Belt tension in a robot arm is set by pushing a 5 mm thick motor plate along its slots, over 4 mm of travel, and this piece does the pushing, working in pairs. It sits on an M4 screw in the casting, whose axis stands 5.75 mm from the plate's edge at mid travel, and it must hold its setting when that screw is tightened. A fitter sets it with a spanner from above against up to 400 N; the yearly need is 1800.

A round cam on an off-centre screw gives a fine push with no other parts. The hole lies 2 mm off the middle, so half a turn moves the edge through the full 4 mm. At mid travel the edge stands one cam radius from the screw, which makes the cam 11.5 mm across.

At 400 N the fitter needs at most 400 x 0.002 = 0.8 N m and some more for friction, so a small spanner will do. I saw the piece from 12 mm hexagon bar, which leaves the spanner's flats ready made, and turn the lower part down to the cam. Free-cutting steel suits 1800 short turned pieces a year.

The cam is 5.5 mm high, so the hexagon passes 0.5 mm above the plate. The hole lies toward a corner of the hexagon, where there is most metal beside it. The thinnest wall, in the cam, is 1.5 mm. The screw's head bears on the hexagon's top and locks the setting.

The part in CadQuery (millimetres):

```python
"""Eccentric. A round cam under a hexagon for the spanner; its screw's hole lies toward the corner on +x."""

import math
import cadquery as cq

CLEAR = {3: 3.4, 4: 4.5, 5: 5.5, 6: 6.6, 8: 9}

ADJUST = 4  # travel of each plate in its slots, and the throw of the eccentrics that push it
ECCENTRIC_D, ECCENTRIC_HEXAGON, ECCENTRIC_ROUND_H, ECCENTRIC_H = 11.5, 12, 5.5, 10

cam = (
    cq.Workplane("XY")
    .circle(ECCENTRIC_D / 2)
    .extrude(ECCENTRIC_ROUND_H)
    .faces(">Z")
    .workplane(origin=(0, 0, ECCENTRIC_ROUND_H))
    .polygon(6, ECCENTRIC_HEXAGON / math.cos(math.pi / 6))
    .extrude(ECCENTRIC_H - ECCENTRIC_ROUND_H)
    .faces(">Z")
    .workplane(origin=(0, 0, ECCENTRIC_H))
    .pushPoints([(ADJUST / 2, 0)])
    .hole(CLEAR[4])
)

result = cam
```
